A fishing reel's drag lever turns on a 12 mm round pivot and is pressed hard against an aluminium side plate. We need something between the two that keeps the thumb force low.

Measured from the pivot's axis, the lever's flat underside starts at 6.03 mm radius. A slot in it begins at 9.2 mm, and a fixed stop lug on the plate begins at 9.3 mm. The two faces are 0.5 mm apart.

The lever swings 132° and back. The thrust is 434 N at full drag and 612 N at the extreme setting. It drops to almost nothing when the lever is back, which is how the reel is stored. Salt spray gets in, and nobody will oil it. Quantity: 1,200 a year.

Low friction without oil, in salt water, points to PTFE. It can't corrode or mark the aluminium. A flat ring is enough, punched from 0.5 mm sheet to fill the gap. It must not be laser-cut, because burning PTFE gives off poisonous fumes, hydrogen fluoride among them.

The hole is 12.2 mm, 0.1 mm clear of the pivot all round. The outside is 17.6 mm, which stays 0.4 mm inside the lever's slot and 0.5 mm inside the stop lug.

That leaves 126 mm² of face. The pressure is 3.4 MPa at full drag and 4.8 MPa at the extreme setting. PTFE creeps under lasting pressure, but here the load is off in storage. With friction of about 0.1 at a mean radius of 7.4 mm, the washer adds some 0.45 Nm at 612 N.

The part in OpenSCAD (millimetres):

```openscad
// Lever washer.

$fn = 96;

TOP = 23;
PIVOT_D = 12;
LEVER_Z = TOP + 0.5;
WASHER_D = 17.6;
eps = 0.01;

module washer() {
    difference() {
        cylinder(h = LEVER_Z - TOP, d = WASHER_D);
        translate([0, 0, -eps])
            cylinder(h = LEVER_Z - TOP + 2 * eps, d = PIVOT_D + 0.2);
    }
}

washer();
```
